A router's spindle, a plain cylinder of 100 mm, lies half in a seat in the Z slide, and this part closes round its front half and grips it. The slide's face runs through the spindle's axis and is 135 mm wide and 77 tall, with M6 threads 17 deep, 59 mm either side of the axis: at 12.5, 38.5 and 64.5 mm above its lower edge on the left, and at 12.5 and 64.5 on the right. The grip must stand 2,120 N along the axis if a cutter is driven into the work, and 1.3 N m of torque; nothing limits the room in front. The yearly number is 600.

Grip comes from friction on both halves. At a coefficient of 0.15 the cap must press with 2,120/(2 × 0.15) ≈ 7.1 kN, half of it on each side. That is 1.8 kN for each of the two screws on the right, which is light work for M6.

That force has to reach the spindle, so the ears stop 1.5 mm short of the slide's face and the screws pull across the gap. The bow is 10 mm thick. The ears are 30.5 mm thick, with counterbores 6.4 deep. An M6 × 40 screw then has 40 − 24.1 − 1.5 = 14.4 mm in its thread, and doesn't reach the bottom.

Bow and ears are one constant section, which suits an extrusion in 6063, sawn and faced to the slide's 77 mm. The seat is bored to 100 mm afterwards, as an as-extruded curve would touch the spindle only in lines. A 4 mm radius blends bow and ears. It is tumbled and anodised.

The part in build123d (millimetres):

```python
"""Clamp cap."""

from build123d import *

HIGH = (Align.CENTER, Align.CENTER, Align.MAX)
CLEAR = {3: 3.4, 4: 4.5, 5: 5.5, 6: 6.6, 8: 9}
SINK = {4: (8, 4.4), 5: (9.5, 5.4), 6: (11, 6.4)}  # counterbore: diameter, depth
HEAD_W = 135
SLIDE_H = 77
SPINDLE_D = 100
CAP_WALL, CAP_EAR, CLAMP_GAP, CLAMP_X, CLAMP_PITCH = 10, 32, 1.5, 59, 26  # the clamp cap
CAP_BLEND = 4  # between its bow and its ears
CLAMP_ROWS = [SLIDE_H / 2 + k * CLAMP_PITCH for k in (-1, 0, 1)]
CLAMP_SCREWS = [(-CLAMP_X, z) for z in CLAMP_ROWS] + [(CLAMP_X, z) for z in CLAMP_ROWS[::2]]


def facing(points, normal):
    """Places whose z axis points out of the face."""
    return [Plane(origin=point, z_dir=normal).location for point in points]


def mouth(places, d, size):
    """The chamfer on the rim of a hole."""
    with Locations(*places):
        Cone(d / 2 - size, d / 2 + size, 2 * size, align=HIGH, mode=Mode.SUBTRACT)


def sunk(places, size, sinks=SINK, rim=0):
    with Locations(*places):
        CounterBoreHole(CLEAR[size] / 2, sinks[size][0] / 2, sinks[size][1])
    if rim:
        mouth(places, sinks[size][0], rim)


def cap_section(seat=SPINDLE_D):
    """Origin on the spindle's axis; both ears stand off the slide, so that the screws squeeze the spindle."""
    with BuildSketch() as section:
        Circle(SPINDLE_D / 2 + CAP_WALL)
        Rectangle(HEAD_W, 2 * CAP_EAR)
        fillet([v for v in section.vertices() if abs(v.X) < HEAD_W / 2 - 1], CAP_BLEND)
        fillet([v for v in section.vertices() if abs(v.X) > HEAD_W / 2 - 1], 1.5)
        Circle(seat / 2, mode=Mode.SUBTRACT)
        with Locations((0, -CLAMP_GAP)):
            Rectangle(2 * HEAD_W, HEAD_W, align=(Align.CENTER, Align.MIN), mode=Mode.SUBTRACT)
    return section.sketch


CAP_HOLES = [(x, -CAP_EAR, z) for x, z in CLAMP_SCREWS]

with BuildPart() as cap:
    extrude(cap_section(), amount=SLIDE_H)
    sunk(facing(CAP_HOLES, (0, -1, 0)), 6)

result = cap.part
```
